A mecanum wheel's hub is split at its middle plane. Design the outboard half; 8,000 a year. Take z outward from the split.

Ten rollers sit 28.5 mm from the axle, at 45°, leaning like a right-hand thread. Along each roller's axis, measured from its middle, the core ends at 11.55 mm and its 1.98 mm steel pin, pressed into the other half, at 14.2. Treads are 11 mm across. A roller carries 6 N, and the drive pushes 3.3 N along its axis.

The other half enters with a ring 39.84 mm across and 1.5 high. It has a 3.1 mm locating hole, 1.6 deep, at radius 16.5, 160°, and sends three 2.5 mm tapping screws in at radius 15.5, 0°, 120° and 240°, to z 6.4.

A screw head 4.75 mm across, at z 0 to 2.1 on the axle, is driven from outside. A face ring, 40.6 × 25.8 mm, rests at z 10.4, with three 2.4 mm pegs at radius 16.5, 60°, 180° and 300°. Stay within z 14.

Splitting the hub lets this half leave its mould straight along the axle, lugs included, since their slanted faces all open that way. ABS suits the screws and the cement for the face ring.

Ten lugs, 3.6 mm thick, rise from a drum of 21.6 mm radius, which clears the treads. Their faces stand 11.9 mm along the roller axis, so the core keeps 0.35 mm here. The axial push of 3.3 N stresses a lug by about 1.5 MPa.

The 2 mm pin seats slant at 45° and would need ten moving cores, so they are drilled in an indexing jig. They are blind, so a pin cannot come out at the wheel's face, and countersunk to catch its point.

The bore is 40 mm for the other half's ring, and a 3 mm dowel sets the angle that lines up the pin seats. A central tube guides the screwdriver. The face ring lies in a recess, 3.6 mm below the rim.

CAD program (CadQuery, mm):

```python
"""Right outer hub."""

from math import cos, radians, sin, tan
import cadquery as cq

DRAFT = 0.5
LEAN = tan(radians(DRAFT))
WHEEL_R = 34
WHEEL_SCREW_D = 2.5
PILOT_D = 2
ROLLERS, ROLLER_ANGLE = 10, 45
PITCH = 360 / ROLLERS
HUB_HALF_W, HUB_WALL = 14, 1.6
ROLLER_D = 11
ROLLER_X = WHEEL_R - ROLLER_D / 2
ROLLER_PIN_TIP = 14.2
ROLLER_PIN_HOLE = 2
ROLLER_LEAD_IN = 0.4
LUG_FACE, LUG_BACK, LUG_R, LUG_X = 11.9, 15.5, 3.6, 27.5
BLIND_PIN_DEPTH = ROLLER_PIN_TIP - LUG_FACE
LAND_Y, SCOOP_X, SCOOP_FLAT = 2.2, 20.3, 0.3
PANEL, PANEL_DEPTH = [(25.4, 2.4), (25.4, 6.5), (21.4, 6.5), (22.4, -1.2)], 0.4
DRUM_R = 21.6
BORE_R = DRUM_R - HUB_WALL
TRIM_R = 20.3
TRIM_BORE_R = 12.9
TRIM_Z = 10.4
DISH_R, DISH_Z, DISH_STEPS, DISH_STEP = 9.3, 9.6, 4, 0.7
DIMPLES, DIMPLE_R, DIMPLE_D, DIMPLE_DEPTH, WELL_D = 6, 6.3, 2.6, 0.8, 6
HUB_SCREWS, HUB_SCREW_R, TRIM_PEG_D, TRIM_PEG_L = 3, 16.5, 2.5, 3.5
DOWEL_ANGLE = 160
DOWEL_D = 3


def post(d, z0, z1, draft=DRAFT):
    """A round boss or core pin that is d across at z0 and narrows toward z1."""
    height = abs(z1 - z0)
    way = cq.Vector(0, 0, 1 if z1 > z0 else -1)
    cone = cq.Solid.makeCone(d / 2, d / 2 - height * tan(radians(draft)), height, cq.Vector(0, 0, z0), way)
    return cq.Workplane(obj=cone)


def polar(r, angle):
    return r * cos(radians(angle)), r * sin(radians(angle))


def turned(x, y, angle):
    """The point (x, y), turned about the hub's axis."""
    c, s = polar(1, angle)
    return x * c - y * s, x * s + y * c


def around(tool, count, r=0, start=0):
    """Copies of a solid, evenly spaced about the hub's axis."""
    shape = tool.val()
    return cq.Workplane("XY").polarArray(r, start, 360, count).eachpoint(lambda loc: shape.moved(loc))


ROLLER_AXIS = cq.Vector(0, *polar(1, ROLLER_ANGLE))
ACROSS_ROLLER = cq.Vector(0, *polar(1, ROLLER_ANGLE + 90))


def roller_plane(along):
    """Square to the first roller's axis, so far along it."""
    return cq.Plane(cq.Vector(ROLLER_X, 0, 0) + ROLLER_AXIS * along, cq.Vector(1, 0, 0), ROLLER_AXIS)


def lug_corner(along):
    return cq.Vector(LUG_X, 0, 0) + ROLLER_AXIS * along - ACROSS_ROLLER * LUG_R


def scoop_planes(along):
    """The V behind a lug: the lug's back or face, and the wall that rises from it to the next land."""
    corner = lug_corner(LUG_BACK)
    apex = cq.Vector(SCOOP_X, (LUG_BACK - HUB_HALF_W * ROLLER_AXIS.z) / ROLLER_AXIS.y, HUB_HALF_W)
    land = cq.Vector(*turned(LUG_X, LAND_Y, PITCH), HUB_HALF_W + 0.2)
    return roller_plane(along), cq.Plane(lug_corner(along), normal=(land - corner).cross(apex - corner))


def above(plane):
    """A block that fills the space on the upper side of a plane."""
    return cq.Workplane(plane).rect(200, 200).extrude(200)


def hub_crown():
    """The ten lugs of a right-hand hub half, with the lands and scoops between them."""
    star = [turned(LUG_X, y, k * PITCH) for k in range(ROLLERS) for y in (LAND_Y, lug_corner(LUG_BACK).y)]

    lug = cq.Workplane("XY").polyline(star).close().extrude(HUB_HALF_W - HUB_WALL / 2)
    for plane in scoop_planes(LUG_FACE):
        lug = lug.intersect(above(plane))
    lug = lug.union(
        cq.Workplane(roller_plane(LUG_FACE))
        .center(LUG_X - ROLLER_X, 0)
        .moveTo(0, -LUG_R)
        .threePointArc((LUG_R, 0), (0, LUG_R))
        .close()
        .extrude(LUG_BACK - LUG_FACE)
    )

    scoop = cq.Workplane("XY").box(20, 20, HUB_HALF_W).translate((WHEEL_R - 10, 14, HUB_HALF_W))
    back, wall = scoop_planes(LUG_BACK)
    between = (back.zDir + wall.zDir).normalized()
    for plane in (back, wall, cq.Plane(wall.origin + between * SCOOP_FLAT, normal=between)):
        scoop = scoop.intersect(above(plane))

    top = cq.Workplane("XY", origin=(0, 0, HUB_HALF_W))
    panel = top.polyline(PANEL).close().extrude(-PANEL_DEPTH)
    return (
        top.polyline(star).close().extrude(-HUB_WALL)
        .union(post(2 * DRUM_R, HUB_HALF_W - HUB_WALL, 0, 1))
        .union(around(lug, ROLLERS))
        .cut(around(scoop, ROLLERS))
        .cut(around(panel, ROLLERS))
    )


def drilled(blank):
    """A right-hand hub half with the countersunk seats of its roller pins."""
    r, depth = ROLLER_PIN_HOLE / 2, BLIND_PIN_DEPTH
    hole = (
        cq.Workplane("XZ")
        .polyline([(0, 0), (r + ROLLER_LEAD_IN, 0), (r, ROLLER_LEAD_IN), (r, depth), (0, depth + r / tan(radians(59)))])
        .close()
        .revolve(360, (0, 0, 0), (0, 1, 0))
    )
    seat = cq.Workplane(obj=hole.val().moved(roller_plane(LUG_FACE).location))
    return blank.cut(around(seat, ROLLERS))


def outer_hub_blank():
    lip_z, under = DISH_Z + DISH_STEPS * DISH_STEP, TRIM_Z - HUB_WALL
    steps = [(DISH_R + i * DISH_STEP, DISH_Z + j * DISH_STEP) for k in range(DISH_STEPS) for i, j in ((k, k), (k, k + 1))]
    dish = cq.Workplane("XZ").polyline([
        (0, DISH_Z + 0.5), (WELL_D / 2 + 0.9, DISH_Z + 0.5), (WELL_D / 2 + 1.2, DISH_Z), *steps,
        (TRIM_BORE_R - 0.1, lip_z), (TRIM_BORE_R - 0.1, TRIM_Z), (TRIM_R + 0.1, TRIM_Z), (TRIM_R + 0.1, lip_z),
        (TRIM_R + 0.9, HUB_HALF_W), (0, HUB_HALF_W),
    ]).close().revolve(360, (0, 0, 0), (0, 1, 0))
    hollow = cq.Workplane("XZ").polyline([
        (WELL_D / 2 + 1.2, 0), (BORE_R, 0), (BORE_R - 0.2, under), (DISH_R + 2, under),
        (DISH_R + 1.2, DISH_Z - HUB_WALL), (WELL_D / 2 + 1.35, DISH_Z - HUB_WALL),
    ]).close().revolve(360, (0, 0, 0), (0, 1, 0))
    dimple = cq.Workplane("XY", origin=(0, 0, DISH_Z)).circle(DIMPLE_D / 2).extrude(-DIMPLE_DEPTH)
    peg_hole = cq.Workplane("XY").circle(TRIM_PEG_D / 2).extrude(TRIM_Z)
    dowel = post(DOWEL_D + 2 * LEAN * (under + 0.2), under + 0.2, -HUB_WALL)
    return (
        hub_crown()
        .cut(dish)
        .cut(hollow)
        .cut(post(WELL_D + 0.2, 0, DISH_Z + 0.5))
        .cut(around(dimple, DIMPLES, DIMPLE_R, 18))
        .union(around(post(2 * WHEEL_SCREW_D + 0.4, under, 0, 1), HUB_SCREWS, HUB_SCREW_R - 1))
        .cut(around(post(PILOT_D, 0, under - 0.5, 0.6), HUB_SCREWS, HUB_SCREW_R - 1))
        .union(around(post(2 * TRIM_PEG_D, under, TRIM_Z - TRIM_PEG_L), HUB_SCREWS, HUB_SCREW_R, 180))
        .cut(around(peg_hole, HUB_SCREWS, HUB_SCREW_R, 180))
        .union(dowel.translate((*polar(HUB_SCREW_R, DOWEL_ANGLE), 0)))
        .edges("<Z")
        .chamfer(0.4)
    )


result = drilled(outer_hub_blank())
```
